The vibrating drive of a bowl feeder, with its bowl and fill, weighs about 132 kg and must sit on a plate that lets it be lifted in and out as a unit. Measured from the drive's axis, three rubber buffers 50 mm in diameter stand on top on a 350 mm circle at 45, 165 and 285°, each with an M10 thread facing down and 10 mm deep; below, four spacers 39 mm in diameter and 29 mm high stand on a 325 mm circle at 0, 90, 180 and 270°, and M10 screws come up through them and reach 16 mm beyond. The drive's cable rises on the axis through a 30 mm opening, and the yearly need is 100 plates.

Each buffer brings about 430 N. The worst placed stands midway between two spacers 230 mm apart. Taken as a strip 80 mm wide and 20 mm thick, the plate sees about 5 MPa there. The buffer stands 60 mm outside the line between the spacers, which adds about 2 MPa. Strength is no issue.

The thread sets the thickness. The screws from below enter the plate itself, and M10 in aluminium wants about 15 mm. At 20 mm, all 16 mm of the screw engages. The four holes are tapped through.

The buffers' screws pass through 11 mm holes from below, and their heads have room beside the spacers. The buffers reach 200 mm from the axis, so a disc of 410 mm supports them fully with 5 mm over. The outline and the 30 mm cable hole are laser cut, and the screw holes are drilled and tapped in a jig. The plate stays flat, with no bends.

The part in build123d (millimetres):

```python
"""Drive plate."""

from math import cos, radians, sin
from build123d import *

UP = (Align.CENTER, Align.CENTER, Align.MIN)
DOWN = (Align.CENTER, Align.CENTER, Align.MAX)
CLEAR = {3: 3.4, 4: 4.5, 5: 5.5, 6: 6.6, 8: 9, 10: 11, 12: 13}
CABLE_HOLE = 30
SPACER_CIRCLE = 325
DRIVE_PLATE_D, DRIVE_PLATE_T = 410, 20
BUFFER_CIRCLE = 350
BUFFER_TURN = 45


def polar(radius, angle):
    return Vector(radius * cos(radians(angle)), radius * sin(radians(angle)))


def circle_of(diameter, count, z=0, start=0):
    return [Pos(0, 0, z) * Pos(polar(diameter / 2, start + 360 * k / count)) for k in range(count)]


def holes(places, diameter, depth):
    """Holes that run against the z of each place."""
    with Locations(*places):
        Cylinder(diameter / 2, depth, align=DOWN, mode=Mode.SUBTRACT)


with BuildPart() as plate:
    Cylinder(DRIVE_PLATE_D / 2, DRIVE_PLATE_T, align=UP)
    Hole(CABLE_HOLE / 2)
    holes(circle_of(SPACER_CIRCLE, 4, DRIVE_PLATE_T), 10, DRIVE_PLATE_T)
    holes(circle_of(BUFFER_CIRCLE, 3, DRIVE_PLATE_T, BUFFER_TURN), CLEAR[10], DRIVE_PLATE_T)

result = plate.part
```
